- Carries heat from a component to a metal housing in a closed module. The same piece serves two places.
- Place one: a chip 4 x 4 mm giving 0.5 W, under a flat pedestal of the same size. Gap 0.9 mm.
- Place two: a laser can 4.8 mm in diameter and 4.5 mm long, giving 0.1 W, under a flat ceiling. Gap 0.85 mm at its crest.
- Temperature drop at the chip: 15 K at most.
- At the chip the pad must also hold the board down against its rests.
- It has to stay on the upturned housing until the board goes in.
- 400,000 a year, two in each product.

Both gaps are close enough for one size of pad: filled silicone at 3 W/mK, die-cut from sheet. Its own tack holds it to the housing.

It is 4 x 4, to cover the chip. Corners of 0.5 radius suit the cutting die. At 1.2 thick it is squeezed 0.3 at the chip and 0.35 at the can's crest, so it stays in contact over casting and board tolerances, and its push keeps the board on its rests.

At 0.9 thickness, the drop at the chip is 0.5 x 0.0009/(3 x 15.8e-6) = 9.5 K. The can touches only along a strip, which is acceptable at 0.1 W.

CAD program (FreeCAD, mm):

```python
"""Thermal pad."""

import FreeCAD as App
import Part
from FreeCAD import Vector

CHIP = 4
PAD_T = 1.2
PAD_R = 0.5

block = Part.makeBox(CHIP, CHIP, PAD_T, Vector(-CHIP / 2, -CHIP / 2, 0))
upright = [e for e in block.Edges if abs(e.tangentAt(e.FirstParameter).z) > 0.99]
pad = block.makeFillet(PAD_R, upright)

result = pad
Part.show(result)
```
